In each rear wheel of a tow tractor, two ball bearings are pressed into a hub before the axle goes in. A spacer between them passes side loads from one inner ring to the other.

- Distance between the bearings' facing sides: 44 mm.
- Inner rings: bore 25 mm, shoulder 33.6 mm across. The outer rings turn and must not be touched.
- The hub's bore round the spacer is 45 mm, and turns too.
- The axle is 24.96 mm, with a 2 mm chamfer on its tip. It is pushed in blind through the first bearing, so it must find the spacer's bore by itself.
- Side load up to 1,500 N in curves.
- Needed: 200 a year.

The load is small; finding the bore blind is the real problem. A plain tube would drop to the bottom of the 45 mm hub bore, and the axle's tip would strike its end face.

I therefore turn the spacer from S235 with a collar 44 mm across and 8 mm wide at its middle. It can drop only 0.5 mm, and the axle's 2 mm chamfer lifts it into line. Once the axle is in, the collar still clears the turning hub.

On both sides of the collar the outside is 32 mm, inside the 33.6 mm shoulder, so only the inner rings are touched. The bore is 25.4 mm and slides over the axle. The length is 44 mm. At 1,500 N the chamfered end faces carry 1,500 / 153 = 10 MPa.

The part in FreeCAD (millimetres):

```python
"""Middle spacer."""

import FreeCAD as App
import Part
from FreeCAD import Vector

AXLE_D = 25
MIDDLE_SPACER = [(32, -22, -4), (44, -4, 4), (32, 4, 22)], [(AXLE_D + 0.4, -22, 22)]  # its collar keeps it in line for the axle


def spin(corners):
    """Revolves an outline of (radius, z) about the z axis."""
    points = [Vector(r, 0, z) for r, z in corners]
    face = Part.Face(Part.makePolygon(points + points[:1]))
    return face.revolve(Vector(0, 0, 0), Vector(0, 0, 1), 360)


def contour(steps, edge, inside=False):
    """The line (radius, z) of a turned piece from steps (diameter, from z, to z), with its lead-in chamfers."""
    line, out = [], -1 if inside else 1
    for k, (d, z0, z1) in enumerate(steps):
        for z, way, other in ((z0, 1, k - 1), (z1, -1, k + 1)):
            drop = out * (d - steps[other][0]) / 2 * (steps[other][2] - steps[other][1] > 3.5) if 0 <= other < len(steps) else 9
            size = min(edge, drop / 2) if drop > 0 and z1 - z0 > 2 * edge and drop >= 1 else 0
            line += ([(d / 2 - out * size, z), (d / 2, z + way * size)][::way] if size else [(d / 2, z)])
    return line


def turned(steps, bores=(), edge=0.8):
    """Revolves a piece about z from its outside steps and the steps of its bore."""
    inner = contour(bores, edge, True) if bores else [(0, steps[0][1]), (0, steps[-1][2])]
    return spin([*contour(steps, edge), *reversed(inner)])


result = turned(*MIDDLE_SPACER)
Part.show(result)
```
